Two casters under the tail keep a 25 kg indoor robot from falling backward, but its chassis ends well short of them. Bridge that distance.

Measure x from the centre line and y backward from the first row of screws. The chassis is 4 mm steel with a flat underside. It has M4 threads at (±72, 0) and (±72, 22) and ends at y 30. The casters swivel about (±92, 124), and their wheels can trail 12 mm further back. Each has a mounting plate of 38 x 32 mm with four holes for M3 on a pattern of 29 x 23 mm, longer side crosswise. The chassis underside is 40 mm above the floor, and the casters need 37 mm of that.

When a child pushes hard on the screen, each caster pushes up with 125 N. Floors get mopped. Twenty a year.

The height settles the thickness: 40 mm less the casters' 37 leaves 3 mm. So this is a flat 3 mm plate under the chassis, laser-cut from mild steel, with no bends.

It is one piece across the screws and then splits into two legs, one to each caster, since nothing between them carries load. The worst place is the root of a leg, 98 mm from the furthest point of the caster's wheel. There the leg is 78 mm wide, and 125 N gives 12,250 / (78 × 3² / 6) = 105 MPa, under half the yield of S235.

The casters hang on M3 studs welded to the underside. Their nuts go on from below, so a worn caster can be changed with nothing to hold from above. That is also a reason for steel. The powder coat goes on after welding, so the studs' roots are covered against mop water. Caps keep it off the threads, all but the first millimetre at the plate, or the nuts would not run on. Four 4.5 mm holes take the M4 screws.

CAD program (FreeCAD, mm):

```python
"""Tail plate. Carries a caster under each rear corner, on welded studs.

y is counted from the robot's own origin: the first row of screws is at y 166. z = 0 is the plate's underside.
"""

import FreeCAD as App
import Part
from FreeCAD import Vector

SHEET = 3
CLEAR = {3: 3.4, 4: 4.5, 5: 5.5}  # ISO 273 medium
TAIL_OUTLINE = [(82, 158), (112, 272), (112, 308), (72, 308), (16, 204)]


def paired(*points):
    return [(s * x, y) for s in (1, -1) for x, y in points]


TAIL_HOLES = paired((72, 166), (72, 188))


def circles(points, d):
    """Holes through the sheet."""
    return [Part.makeCylinder(d / 2, SHEET + 2, Vector(x, y, -1)) for x, y in points]


outline = TAIL_OUTLINE + [(-x, y) for x, y in TAIL_OUTLINE[::-1]]
plan = Part.makePolygon([Vector(x, y, 0) for x, y in outline + outline[:1]])
part = Part.Face(plan).extrude(Vector(0, 0, SHEET))

corners = [e for e in part.Edges if abs(e.CenterOfMass.z - SHEET / 2) < 0.01]
part = part.makeFillet(5, corners)
part = part.cut(circles(TAIL_HOLES, CLEAR[4]))

result = part
Part.show(result)
```
